Round the forward edge of our spacecraft model runs the crumpled, rolled edge of a gold thermal blanket. This part is its long rear length, from 56° to 328.3°; it also hides the joint between drum and deck.

Heights are from the drum's forward rim. The drum is 70 mm outside and 68 inside. On it lies a deck 69 mm across and 1 mm thick. A sensor notch 4.2 mm wide is centred at 52.5°; beside it the blanket should be seen to turn in over the deck. An oval window, 6 x 2.5 mm, is centred on the rim at 321.5° and fills radius 34 to 36. From 275° to 317° the rim is cut 1.3 mm down for a dark tongue, which lies level with the rim but reaches only radius 34.8.

Instrument feet reach out to radius 32.8 at 89° and 294°, and the one at 89° overhangs the edge from 3.5 mm up. Only handling loads it. 24 a year, indoors.

Creases that differ from fold to fold suit resin printing: the shape costs nothing extra, and 24 a year would never repay a mould. It is printed on its seat, so the side that shows stays free of support marks, and then painted gold.

The underside is a rebate that sits on both the drum's rim and the deck's edge, with its step at radius 34.7, 0.2 mm outside the deck. That centres the part and covers the joint. Over the cut in the rim it rests on the deck and the tongue. The roll starts at radius 33, just clear of the instrument feet, and the fold at 89° rises about 2.9 mm, under the overhang.

Fourteen folds swell between creases, with slants and widths that vary so that it reads as cloth. Beside the notch a small roll, 2 mm wide and 1.3 mm high, runs inward to radius 30.5. The window gets an oval opening of 6.4 x 2.9 mm, 0.2 mm clear all round.

The model, in CadQuery:

```python
"""Back bead."""

import math
import cadquery as cq

GLUE = 0.1  # gap between the notch's edge and the small roll beside it
CUT_PLAY = 0.4  # usual play where a laser-cut or printed face is one side of the fit
DRUM_D, DRUM_L = 70, 30.5
NOTCH_A = (37.5, 52.5)
NOTCH_W = 4.2
WINDOW_A, WINDOW_W, WINDOW_H = -38.5, 6, 2.5
WINDOW_R = 34
DECK_D, DECK_T = 69, 1
BEAD_R, BEAD_Z = 35, 31.9
BEAD_INNER_R = 33
CREASE = (1.6, 1.2)  # half width and half height of the bead in a crease; its finest wrinkles are smoothed
FAR_SWELL = ((2.2, 1.6), (1.9, 1.4), (2.1, 1.7))
FAR_FOLDS = tuple((angle, 25 if k % 2 else -20, *FAR_SWELL[k % 3]) for k, angle in enumerate(range(120, 246, 18)))
BACK_BEAD = ((56, 0, 1.9, 1.6), (62, -20, 2.5, 1.5), *FAR_FOLDS, (246, -10, 2.1, 1.5), (283, 15, 2, 1.5), (294, -25, 1.9, 1.5),
             (301, 20, 1.9, 1.4), (307, -30, 2, 1.7), (328.3, 0))
TUCK_R, TUCK_W, TUCK_H = 30.5, 2, 1.3  # beside a notch the blanket's edge turns in over the deck
FOLD_FULLNESS = (0, 0.8, 1, 1, 1, 0.8, 0)  # how a fold swells from crease to crease


def polar(radius, angle):
    return radius * math.cos(math.radians(angle)), radius * math.sin(math.radians(angle))


def radial(angle, radius, z):
    """A plane that faces outward there; its y lies along the axis."""
    return cq.Plane(origin=(*polar(radius, angle), z), xDir=(*polar(1, angle + 90), 0), normal=(*polar(1, angle), 0))


def bead_section(angle, slant, half_width, half_height):
    """A round roll, rebated to sit on the drum's rim and the deck's edge."""
    lean = math.radians(slant)
    lift, rebate_r, stretch = BEAD_Z - DRUM_L, (DECK_D + CUT_PLAY) / 2, 1 / math.cos(lean)
    roll = [(BEAD_R + half_width / 2, 0), (BEAD_R + half_width, lift), (BEAD_R, lift + half_height), (BEAD_INNER_R, DECK_T)]
    seat = [roll[-1], (rebate_r, DECK_T), (rebate_r, 0), roll[0]]
    plane = cq.Plane(
        origin=(0, 0, 0),
        xDir=(*polar(1, angle), 0),
        normal=(*polar(-math.cos(lean), angle + 90), -math.sin(lean)),
    )
    return (
        cq.Workplane(plane)
        .spline([(r, z * stretch) for r, z in roll])
        .polyline([(r, z * stretch) for r, z in seat])
        .wire()
        .val()
    )


def make_bead(folds):
    """A length of the wrinkled edge of the thermal blanket; z = 0 is the drum's rim."""
    bead = cq.Workplane()
    for (start, slant, *swell), (end, end_slant, *_) in zip(folds, folds[1:]):
        sections = []
        for k, full in enumerate(FOLD_FULLNESS):
            share = k / (len(FOLD_FULLNESS) - 1)
            sizes = [thin + (thick - thin) * full for thin, thick in zip(CREASE, swell)]
            sections.append(bead_section(start + (end - start) * share, slant + (end_slant - slant) * share, *sizes))
        bead = bead.union(cq.Workplane(obj=cq.Solid.makeLoft(sections)))
    return bead


def make_tuck(notch_a):
    """The roll that runs inward from the bead along a notch's edge, on the side of the greater angle."""
    return (
        cq.Workplane(radial(notch_a, TUCK_R, DECK_T))
        .moveTo(NOTCH_W / 2 + GLUE + TUCK_W, 0)
        .ellipseArc(TUCK_W / 2, TUCK_H, 0, 180)
        .close()
        .extrude(BEAD_R - TUCK_R)
    )


bead = make_bead(BACK_BEAD).union(make_tuck(NOTCH_A[1]))

# Opening for the sensor window
window = (
    cq.Workplane(radial(WINDOW_A, WINDOW_R - CUT_PLAY / 2, 0))
    .slot2D(WINDOW_W + CUT_PLAY, WINDOW_H + CUT_PLAY)
    .extrude(DRUM_D / 2)
)

result = bead.cut(window)
```
